A chain sheave at the top of a lift mast turns on two ball bearings with 25 mm bores. Please design the fixed pin that carries it.

Measured from the sheave's middle, the bearings centre at 11.5 to each side. Two welded ears hold the pin. They are 15 thick with reamed 25 bores, and their inner faces stand at 23.2. Welding can leave the span over the ears up to 2 mm long or short. A set screw in each ear presses on the pin.

The chain loads the sheave with 15.3 kN, always in the same direction. The pin goes in from the outboard side. At full lift a carriage plate passes there, 8.8 mm beyond the ear's outer face. An upright of the mast stands in the pin's way, 30.8 mm beyond that face, so the pin goes in and comes out while the bar that carries the ears is unscrewed from the mast. The pin must come out again for a change of bearings. One per truck, 150 a year.

With half the load on each bearing, the bending moment is 7.65 kN x (30.7 - 11.5) mm = 147 N m. A 24.97 pin has a section modulus of 1,528 mm³, so it sees 96 MPa. That is modest for C45, turned and ground. The diameter slides through bearings and ears by hand, which is enough because the pin stands still.

The two set screws press on flats. On the plain diameter they would raise burrs, and with 0.03 of clearance the pin would no longer slide out by hand. The flats are in line, 0.5 deep and 10 long, with their middles 7.5 and 68.9 from the head's inner face. That length keeps the inboard screw on its flat when the ears stand 2 mm off.

Outboard, a head of 32 x 4 stops the pin and leaves 4.8 mm to the passing plate. Inboard, a circlip in a 23.9 groove holds it and comes off for service. The pin is 87.9 long over its head, so it is drawn with the ears' bar off the mast.

The ears' outer faces are nominally 76.4 apart. The groove starts at 78.6, which leaves room for 2 mm of shims and 0.2 of play. Made up from 0 to 4, the shim pack takes up the welding error either way.

CAD program (FreeCAD, mm):

```python
"""Sheave pin left. z runs inboard along its axis from the head's inner face, which bears on the outboard ear; the sheave's middle is at z = 38.2."""

import FreeCAD as App
import Part
from FreeCAD import Vector

SHEAVE_W = 40
SHEAVE_PIN = 24.97
EAR_T = 15
SHEAVE_SHIM, SHEAVE_PLAY = 1, 0.4  # shims of 0.5 to 1.5 are chosen to suit the welded ears
CLIP_SHIM = 2  # under the circlip: a pack that is made up from 0 to 4, to suit the welded ears
EAR_GAP = SHEAVE_W / 2 + 2 + SHEAVE_SHIM + SHEAVE_PLAY / 2


def lathe(*corners):
    """A round piece about z, from the (diameter, z) corners of its half section."""
    points = [Vector(diameter / 2, 0, z) for diameter, z in corners]
    face = Part.Face(Part.makePolygon(points + points[:1]))
    return face.revolve(Vector(0, 0, 0), Vector(0, 0, 1), 360)


d = SHEAVE_PIN
grip = 2 * (EAR_GAP + EAR_T) + CLIP_SHIM + 0.2
head = 32
groove = 23.9
clip = 1.3
tail = 4
flat_deep, flat_l = 0.5, 10  # under the ears' set screws, whose burrs stay below the diameter
flat_z = (EAR_T / 2, 2 * EAR_GAP + 1.5 * EAR_T)  # the middles of the two ears

end = grip + clip + tail
part = lathe((0, -4), (head - 1, -4), (head, -3.5), (head, 0), (d, 0), (d, grip), (groove, grip), (groove, grip + clip), (d, grip + clip), (d, end - 1), (d - 2, end), (0, end))
for z in flat_z:
    part = part.cut(Part.makeBox(d, 2 * flat_deep, flat_l, Vector(-d / 2, -d / 2 - flat_deep, z - flat_l / 2)))

result = part
Part.show(result)
```
